We need the piece that joins a servo motor to a planetary gearbox, in line and upright. Heights are from the gearbox's upper face.

Gearbox: 100 mm square, with a round upper face 78 across; spigot 58 across and 3 high; four M4 threads, 11 deep, on a 68 circle, on the axes of the square. Its hollow input shaft ends at height 18 and is bored down to -16.6. A clamp collar, 44 across, sits at 6 to 18; its M5 screw, 17 mm off centre at height 12, is tightened from one side with a 4 mm key.

Motor: 90 mm flange, spigot 80 across and 3 high, four 6.6 mm holes on a 100 circle at the corners, shaft 35 long. Peak torque 7.2 N m.

A connector bracket hangs on the neighbouring side away from the collar's screw, by two M4 screws at height 12.5, 30 apart, centred 8 mm off the axis toward the key's side.

Indoors, some dust. 300 a year.

The two shafts must run in line, so both spigot bores are cut in one set-up. That points to milling from 6061 plate; the block is 100 mm square to match the gearbox.

Height follows from the shafts. The motor's spigot must clear the hollow shaft's end at 18, and 25 mm leaves 4 mm. The motor's shaft then reaches down to height -10, 28 mm deep in the hollow shaft.

A 58 mm bore runs through and clears the collar by 7 mm. The 80 mm recess is 6.5 deep. The M4 screws go in from the motor's side, in counterbores that leave 8 mm under their heads, so they are fitted before the motor. The motor's M6 threads are 15 deep.

A 10 mm side hole at height 12 lets the key reach the collar's screw; a rubber blanking plug then closes it against dust. Two M4 threads on the neighbouring side hold the bracket. It is anodised black.

CAD program (OpenSCAD, mm):

```openscad
// Motor adapter.

$fn = 192;

LEAD_IN = 0.5;
GEARBOX_W = 100;
ADAPTER_Z = 117;
ADAPTER_H = 25;
ADAPTER_CORNER = 4;
ADAPTER_BORE = 58;
ADAPTER_RECESS = 6.5;
ADAPTER_CIRCLE = 68;
ADAPTER_SEAT = 8;
ADAPTER_THREAD = 15;
ACCESS_D = 10;
COLLAR_Z = 129;
COLLAR_SCREW_Y = -17;
MOTOR_CIRCLE = 100;
MOTOR_PILOT = 80;
PLUG_X = -8;
SHELF_HOLES = [-15, 15];
SHELF_THREAD = 10;
PITCH = [[3, 0.5], [4, 0.7], [5, 0.8], [6, 1], [8, 1.25]];
CORE = [[3, 2.5], [4, 3.3], [5, 4.2], [6, 5], [8, 6.8]];
CLEAR = [[3, 3.4], [4, 4.5], [5, 5.5], [6, 6.6], [8, 9]];
SINK = [[3, 6.5], [4, 8], [5, 10], [6, 11], [8, 15]];
eps = 0.01;

// A hole from the origin down along -z, open at the top.
module hole(d, depth) {
    translate([0, 0, -depth])
        cylinder(d = d, h = depth + eps);
}

// Blind threads, drilled three pitches deeper.
module tapped(size, depth) {
    hole(size, depth);
    hole(lookup(size, CORE), depth + 3 * lookup(size, PITCH));
}

// Clearance holes with room for a cap screw's head.
module counterbored(size, sink, depth) {
    hole(lookup(size, SINK), sink);
    hole(lookup(size, CLEAR), depth + eps);
}

module circle_of(d, count = 4, start = 45) {
    for (k = [0 : count - 1])
        rotate([0, 0, start + 360 * k / count])
            translate([d / 2, 0, 0])
                children();
}

module square_outline(width, corner) {
    w = width / 2;
    polygon([
        [w - corner, -w], [w, corner - w], [w, w - corner], [w - corner, w],
        [corner - w, w], [-w, w - corner], [-w, corner - w], [corner - w, -w]
    ]);
}

// The bore and the motor's pilot recess, with a lead-in at both mouths.
module stepped_bore() {
    r = ADAPTER_BORE / 2;
    pilot = MOTOR_PILOT / 2;
    rotate_extrude()
        polygon([
            [0, -eps],
            [r + LEAD_IN + eps, -eps],
            [r, LEAD_IN],
            [r, ADAPTER_H - ADAPTER_RECESS],
            [pilot, ADAPTER_H - ADAPTER_RECESS],
            [pilot, ADAPTER_H - LEAD_IN],
            [pilot + LEAD_IN + eps, ADAPTER_H + eps],
            [0, ADAPTER_H + eps]
        ]);
}

module adapter() {
    difference() {
        linear_extrude(ADAPTER_H)
            square_outline(GEARBOX_W, ADAPTER_CORNER);

        stepped_bore();

        translate([0, 0, ADAPTER_H]) {
            circle_of(ADAPTER_CIRCLE, start = 0)
                counterbored(4, ADAPTER_H - ADAPTER_SEAT, ADAPTER_H);
            circle_of(MOTOR_CIRCLE)
                tapped(6, ADAPTER_THREAD);
        }

        // Access to the collar's screw
        translate([-GEARBOX_W / 2, COLLAR_SCREW_Y, COLLAR_Z - ADAPTER_Z])
            rotate([0, -90, 0])
                hole(ACCESS_D, GEARBOX_W / 2);

        // Shelf screws
        for (x = SHELF_HOLES)
            translate([PLUG_X + x, GEARBOX_W / 2, ADAPTER_H / 2])
                rotate([-90, 0, 0])
                    tapped(4, SHELF_THREAD);
    }
}

adapter();
```
